Design the pivot for a hinge in the leg of a worn lifting frame. A tongue of hard aluminium, 27.7 mm thick with a 15 mm reamed bore, swings between the two ears of a fork. Each ear holds a PTFE-lined bush, 15 mm inside and 8 mm long; the bushes start 15 mm either side of the middle and end at 23 mm. Thrust washers with a 15.2 mm bore fill the gaps. A wearer on one leg with a full load puts up to 4.8 kN on each bush while the hinge swings. The pin must turn with the tongue, because in half of the hinges one end carries a sensor magnet in a bonded cap with a 9.9 mm spigot, 4 mm long. The yard is dusty, and nothing seals the joint. Each frame has four of these hinges, which makes twenty pins a year.

The pin has to grip the tongue and run free in the bushes, so it has two diameters. The middle 28 mm measures 15.04 mm and is pressed into the 15 mm bore. The ends measure 14.96 mm, so they pass through that bore freely and then run in the bushes with 0.04 mm of clearance. Small chamfers lead them in. At 46 mm overall, the pin ends flush with the bushes.

Dust and a swinging load call for a hard surface, so it is 16MnCr5, turned oversize, case-hardened and ground.

A 10 mm bore runs right through. It takes the cap's spigot at either end and removes 28 g of 64. Bending allows it: 4.8 kN acts about 5 mm outside the tongue, which makes 25 N m on a modulus of 266 mm³, or some 93 MPa. On the bush the load is 4.8 kN over 15 × 8 mm, or 40 MPa.

CAD program (CadQuery, mm):

```python
"""Hip pin. Serves the hip and the yaw hinge."""

import cadquery as cq

JOURNAL = 15
JOURNAL_BORE = 10
FORK_EAR = 8
THRUST = 1
HIP_TONGUE = 28  # room for the tongue between the thrust washers
HIP_FORK = HIP_TONGUE + 2 * (THRUST + FORK_EAR)
PRESS, RUN = 0.04, 0.04  # interference of a pressed shaft, clearance of a running one

d = JOURNAL
tongue = HIP_TONGUE
length = HIP_FORK
bore = JOURNAL_BORE

journal = d - RUN
pin = (
    cq.Workplane("XY")
    .cylinder(length, journal / 2)
    .faces("|Z")
    .edges()
    .chamfer(0.5)
    .union(cq.Workplane("XY").cylinder(tongue, (d + PRESS) / 2))
    .faces(">Z")
    .workplane(origin=(0, 0, 0))
    .hole(bore)
)

result = pin
```
